We need the ring that anchors a detachable prosthetic hand in its forearm; 1,000 a year. Datum: the wrist plate's rear face; X toward the hand, mm.

The ring is bonded into a 49.2 bore, between x −2.5 and −37.5. From the front it takes a coupling sleeve, 44.95 diameter, ending at x −27, held by three M3 screws at x −10, at 60, 180 and 285° from +Z toward −Y. Behind the sleeve a catch ring, 40.8 outside and 3.6 thick, must slide along Y between the centre and 1.5 toward −Y. Its button has a 3 mm stem, on −Y at x −28.85, and a 5.6 mm spring seated 23 from the axis. The hand's 35 mm tail reaches x −33. Ahead of the sleeve, at x −4.2, the hand's O-ring seals in the ring's bore and turns there with the wrist: 1.5 mm section, groove root 42.6 mm. A coaxial plug screws in on the axis: M10 × 1 neck, 14 mm flange, flange seat at x −33.5.

Load: 152 N across the axis at x 120, or 500 N along it toward the elbow. Expect sweat.

Everything but the button and screw holes is round, so I turn it from 6061 and anodise it against sweat. The outside is 49 mm and the sleeve's bore 45 mm, which leaves a 2 mm wall. That is enough, because the forearm backs it all round. Ahead of the sleeve the same bore leaves 1.2 mm for the O-ring's 1.5 mm section, a squeeze of a fifth, and a chamfer at the mouth leads the O-ring in.

Behind the bore a 43.8 mm chamber, 3.7 mm long, gives the catch its 1.5 mm off centre and 0.1 mm of end play. A 36 mm bore then clears the tail, and a 4 mm floor, tapped M10 × 1, carries the plug. The model shows that thread as a plain 10 mm hole; drill it 9 mm for the tap.

Three grooves, 2 mm wide and 0.5 mm deep, key the adhesive. The bond covers about 5,000 mm², so 500 N along the axis is only 0.1 MPa. The button's spring sits in a 6 mm pocket whose floor is 1.1 mm thick over the chamber, with a 3.1 mm hole to guide the stem. At the pocket's front edge the floor thins to 0.5 mm, but there the sleeve backs it. The screw holes are uneven like the sleeve's, so the sleeve goes in one way only.

The model, in CadQuery:

```python
"""Lamination ring."""

import math
import cadquery as cq

WRIST_GAP = 2.5
INSERT_END = -27
CATCH = (35.6, 40.8, 3.6)
CATCH_TRAVEL = 1.5
CATCH_PLAY = 0.05
TAIL_D = 35
CATCH_X, CATCH_FLOOR, CATCH_ROOM = INSERT_END - CATCH_PLAY - CATCH[2] / 2, INSERT_END - 2 * CATCH_PLAY - CATCH[2], CATCH[1] + 2 * CATCH_TRAVEL
BUTTON_ANGLE = 90
BUTTON_STEM = 3
BUTTON_SPRING, BUTTON_SEAT = (5.6, 0.45, 3, 4.5, 8), 23  # outside, wire, coils, fitted, free: 3 to 4.4 N on 9 g; its seat's radius
INSERT_D = 45
RING_D, RING_FLOOR, RING_END, RING_GROOVES = 49, -33.5, -37.5, (-34.5, -23, -17)
RING_SCREW_X = -10
RING_SCREW_ANGLES = (60, 180, 285)
PLUG_THREAD = 10
X = cq.Vector(1, 0, 0)


def stepped(*steps):
    """The half section of a turned piece, through (x, diameter)."""
    return cq.Workplane("XY").polyline([(x, d / 2) for x, d in steps]).close()


def hole(d, at, way, depth):
    """A hole from `at` along `way`."""
    return cq.Workplane(cq.Plane(origin=at, xDir=X, normal=way)).circle(d / 2).extrude(depth)


def radial(angle):
    a = math.radians(angle)
    return cq.Vector(0, -math.sin(a), math.cos(a))


BUTTON_WAY = radial(BUTTON_ANGLE)


def on_button(radius):
    return X * CATCH_X + BUTTON_WAY * radius


grooves = [step for x in RING_GROOVES for step in ((x - 1, RING_D), (x - 1, RING_D - 1), (x + 1, RING_D - 1), (x + 1, RING_D))]
ring = stepped(
    (RING_END, PLUG_THREAD), (RING_END, RING_D - 1), (RING_END + 0.5, RING_D), *grooves,
    (-WRIST_GAP, RING_D), (-WRIST_GAP, INSERT_D + 1), (-WRIST_GAP - 1, INSERT_D),
    (INSERT_END, INSERT_D), (INSERT_END, CATCH_ROOM), (CATCH_FLOOR, CATCH_ROOM),
    (CATCH_FLOOR, TAIL_D + 1), (RING_FLOOR, TAIL_D + 1), (RING_FLOOR, PLUG_THREAD),
).revolve(360, (0, 0, 0), (1, 0, 0))
for angle in RING_SCREW_ANGLES:
    ring = ring.cut(hole(3.4, X * RING_SCREW_X + radial(angle) * 25, -radial(angle), 4))
ring = ring.cut(hole(BUTTON_SPRING[0] + 0.4, on_button(BUTTON_SEAT), BUTTON_WAY, 3))
ring = ring.cut(hole(BUTTON_STEM + 0.1, on_button(BUTTON_SEAT), -BUTTON_WAY, 3))

result = ring
```
